Water must not get under the small plastic box that covers a servo motor's feedback lead. The box's rim is 23 mm wide and 19 long, with 1.8 mm walls, and stands on a milled metal flat. Feet 4.6 mm across, 8.8 either side of the middle and 10 from the front edge, hold the rim 1.2 mm above the metal. Round each foot, and centred on it, the rim's underside widens to a land 6.8 mm across. Inside, a grommet's lip, 7.4 wide and 13.8 long, lies on the flat, centred 9.5 from the same edge. Oil mist and about 100 °C are to be expected. Fifty thousand seals are needed each year.

The gap is fixed at 1.2 mm, so thickness sets the squeeze. Nitrile sheet of 1.5 mm is pressed by 20%, enough to seal without bowing a plastic rim. Nitrile stands oil; 100 °C is its limit. A flat seal comes straight off a steel-rule die.

The outline follows the rim, 23 x 19. The window is 7.8 x 14, which leaves 0.2 mm beside the grommet's lip and 0.1 at its ends, and a 2.5 mm band at the front and rear under the box's walls.

For the feet I cut slots 4.8 mm wide, open to the sides, instead of round holes. A hole would leave a thread of rubber outside each foot that tears in handling. Between slot and window a 2.5 mm web remains. The box's land presses only the 1 mm of it next to the slot, (6.8 - 4.8) / 2, but that strip joins those under the side walls, so the seal runs unbroken inside the screws and they stay on the wet side.

The model, in FreeCAD:

```python
"""Encoder gasket."""

import FreeCAD as App
import Part
from FreeCAD import Vector

BOX_R = 1
BOX_FOOT = 4.6
GASKET_T = 1.5
GASKET_PLAY = 0.2
GASKET_WEB = 4.9
GASKET_END = 2.5
ENCODER_BOX = dict(w=23, l=19, screw_x=8.8, screw_ys=(10,))


def rounded_plate(w, l, y):
    plate = Part.makeBox(w, l, GASKET_T, Vector(-w / 2, y - l / 2, 0))
    corners = [e for e in plate.Edges if e.BoundBox.ZLength > GASKET_T / 2]
    return plate.makeFillet(BOX_R, corners)


def slot(x, y, separation, height):
    r = height / 2
    x0, x1 = x - separation / 2, x + separation / 2
    wire = Part.Wire([
        Part.LineSegment(Vector(x0, y - r, 0), Vector(x1, y - r, 0)).toShape(),
        Part.Arc(Vector(x1, y - r, 0), Vector(x1 + r, y, 0), Vector(x1, y + r, 0)).toShape(),
        Part.LineSegment(Vector(x1, y + r, 0), Vector(x0, y + r, 0)).toShape(),
        Part.Arc(Vector(x0, y + r, 0), Vector(x0 - r, y, 0), Vector(x0, y - r, 0)).toShape(),
    ])
    return Part.Face(wire).extrude(Vector(0, 0, GASKET_T))


def gasket(w, l, screw_x, screw_ys):
    sheet = rounded_plate(w, l, l / 2)
    sheet = sheet.cut(rounded_plate(2 * (screw_x - GASKET_WEB), l - 2 * GASKET_END, l / 2))
    for y in screw_ys:
        for side in (-1, 1):
            sheet = sheet.cut(slot(side * (screw_x + BOX_FOOT), y, 2 * BOX_FOOT, BOX_FOOT + GASKET_PLAY))
    return sheet.removeSplitter()


result = gasket(**ENCODER_BOX)
Part.show(result)
```
